Datum: optical axis x = 0, top face z = 0, x away from the arm.
- Carries slides (76 x 26 x 1 mm) and specimens in a toy microscope, with a filter wheel underneath.
- Slider: socket 16 wide, 9.4 high, from x = -54.75 to its floor at -66.15. A 2.6 mm tapping screw enters through the floor at z = -4.5 and reaches 8 mm in. The arm's slot is 13.2 wide.
- Filter wheel: 40 across, 5 thick, 4.7 bore, turning about x = 11.5. A 2.2 mm tapping screw, 6 long, holds it from below over a 0.5 mm washer. Its top has four notches, 0.5 deep, at radius 19. It must click at each one, and a finger must reach its rim.
- Slide clip: two feet at x = -34.5, y = ±15; 2.6 mm screws reach 5.3 below the top.
- An 8 mm light beam comes from below.
- Loads: 1 N at rest; 20 N push on the axis.
- 100,000 a year.

The 20 N push bends the neck hardest where it enters the slider, 55 mm from the axis. A neck 12.4 mm wide and 9 mm deep with 2 mm walls and a middle rib sees about 11 MPa, a quarter of what ABS takes. Three ribs carry the load on under the plate to a cross rib.

The plate is an ABS moulding, 69.5 x 54 mm, cored from below. It ends at x = 19.5, so the wheel's rim stands out 12 mm for a finger.

The wheel turns on a 4.5 mm pivot. Its click comes from the plate itself: a tongue 3 mm wide and 1.4 mm thick, with a ridge 12 mm from its root. Lifting 0.5 mm strains it 1.5 x 1.4 x 0.5/12² = 0.7%. It lies 0.6 mm below the top face, so it stays under the slide as it clicks. A pad opposite keeps the wheel level.

Bosses with 2.1 mm holes take the clip's screws.

The part in CadQuery (millimetres):

```python
"""Stage. Here the optical axis is at x = 72.5 and the top face at z = 37.5."""

from math import radians, tan
import cadquery as cq

WALL, RIB_T, DRAFT = 2, 1.4, 0.5
PILOT = 2.1
BOSS = 5.6
AXIS = 72.5
SLIDER_U = 17.75
SLIDER_D = 13.4
STAGE_U, STAGE_W, STAGE_TOP, STAGE_H, NECK_W = (22.5, 92), 54, 37.5, 9, 12.4
STAGE_V = STAGE_TOP - STAGE_H / 2
RIB_U, WHEEL_PIVOT = 61, 4.5  # under the stage
WHEEL_R = 20
WHEEL_H = 5
WINDOW_R = 11.5
CLICK_R, CLICK_L, CLICK_W, CLICK_T, CLICK_NOTCH, WHEEL_GAP = 19, 12, 3, 1.4, 0.5, 0.5  # sprung tongue that indexes the wheel
WHEEL_U, WHEEL_V = AXIS + WINDOW_R, STAGE_TOP - WALL - WHEEL_GAP - WHEEL_H
CLIP_U = 38
CLIP_SCREWS = [(0, -15), (0, 15)]
NOTCH_FLANK = 35


def post(d, z0, z1, draft=0):
    """A round post or pin, d across at z0, that narrows toward z1 by its draft."""
    end = d / 2 - abs(z1 - z0) * tan(radians(draft))
    return (
        cq.Workplane("XZ")
        .polyline([(0, z0), (d / 2, z0), (end, z1), (0, z1)])
        .close()
        .revolve(360, (0, 0, 0), (0, 1, 0))
    )


def block(length, width, z0, z1, draft=0, radius=0):
    """A block of that size at z0, which narrows toward z1 by its draft."""
    grown = max(0, -abs(z1 - z0) * tan(radians(draft)))
    wide, narrow = (z1, z0) if grown else (z0, z1)
    section = cq.Sketch().rect(length + 2 * grown, width + 2 * grown)
    if radius:
        section = section.vertices().fillet(radius + grown)
    return (
        cq.Workplane(cq.Plane((0, 0, wide), (1, 0, 0), (0, 0, narrow - wide)))
        .placeSketch(section)
        .extrude(abs(z1 - z0), taper=abs(draft))
    )


def vee(depth, length):
    """A detent's notch or ridge, which runs along x and has its point at the origin."""
    half = depth / tan(radians(NOTCH_FLANK))
    return (
        cq.Workplane("YZ")
        .polyline([(0, 0), (half, depth), (-half, depth)])
        .close()
        .extrude(length / 2, both=True)
    )


NECK_U = SLIDER_U - SLIDER_D + WALL


def stage_body(inset=0):
    """The stage's plate and neck, less inset all round."""
    bottom, top = STAGE_TOP - STAGE_H, STAGE_TOP - inset
    plate = block(
        STAGE_U[1] - STAGE_U[0] - 2 * inset, STAGE_W - 2 * inset, bottom, top, 1, 3 - inset
    ).translate((sum(STAGE_U) / 2, 0, 0))
    if not inset:
        plate = plate.faces(">Z").edges().fillet(0.6)
    low = NECK_W / 2 - inset
    high = low - (top - bottom) / tan(radians(89))
    neck = (
        cq.Workplane("YZ")
        .workplane(offset=NECK_U + inset)
        .polyline([(-low, bottom), (low, bottom), (high, top), (-high, top)])
        .close()
        .extrude(STAGE_U[0] + 3 - NECK_U)
    )
    return plate.union(neck)


bottom, under, ridge = STAGE_TOP - STAGE_H, STAGE_TOP - WALL, WHEEL_GAP + CLICK_NOTCH

part = stage_body().cut(stage_body(WALL))

# boss for the slider's screw
part = part.union(block(9, 5.2, bottom + 1.8, under + 1, -DRAFT).translate((NECK_U + 5.5, 0, 0)))

# ribs that carry a push on the stage into its neck
part = part.union(block(10, 2.4, bottom, under + 1, -DRAFT).translate((STAGE_U[0] - 2, 0, 0)))
rib = block(RIB_U - STAGE_U[0] - 1, RIB_T, bottom, under + 1, -DRAFT)
for y in (1 - NECK_W / 2, 0, NECK_W / 2 - 1):
    part = part.union(rib.translate(((STAGE_U[0] + RIB_U) / 2, y, 0)))
part = part.union(block(RIB_T, STAGE_W - WALL, bottom, under + 1, -DRAFT).translate((RIB_U, 0, 0)))

part = part.cut(
    post(PILOT, 0, 9, DRAFT).rotate((0, 0, 0), (0, 1, 0), 90).translate((NECK_U, 0, STAGE_V))
)

part = (
    part.cut(post(2 * WHEEL_R + 1.6, bottom, under, 1).translate((WHEEL_U, 0, 0)))
    .union(post(WHEEL_PIVOT, under, WHEEL_V, DRAFT).translate((WHEEL_U, 0, 0)))  # wheel pivot
    .union(post(7, under, under - WHEEL_GAP + 0.2).translate((WHEEL_U, 0, 0)))
    .cut(post(1.8, WHEEL_V, under + 0.7, DRAFT).translate((WHEEL_U, 0, 0)))
)

# tongue, sunk under the slide
tongue_u = WHEEL_U - CLICK_L / 2 + 1.5
part = (
    part.cut(block(CLICK_L + 3, CLICK_W + 2.4, under, STAGE_TOP).translate((tongue_u, CLICK_R, 0)))
    .union(block(CLICK_L + 1.8, CLICK_W, under, under + CLICK_T).translate((tongue_u - 0.6, CLICK_R, 0)))
    .union(
        vee(ridge, CLICK_W)
        .rotate((0, 0, 0), (0, 0, 1), 90)
        .translate((WHEEL_U, CLICK_R, under - ridge))
    )
)

# pad that keeps the wheel level against the tongue
part = part.union(post(4, under, under - WHEEL_GAP).translate((WHEEL_U, -CLICK_R, 0)))

for x, y in CLIP_SCREWS:
    part = part.union(post(BOSS, bottom + 1.5, under, -DRAFT).translate((CLIP_U + x, y, 0)))
    part = part.cut(post(PILOT, bottom, STAGE_TOP, DRAFT).translate((CLIP_U + x, y, 0)))

part = part.cut(post(8, bottom, STAGE_TOP).translate((AXIS, 0, 0)))  # light hole

result = part
```
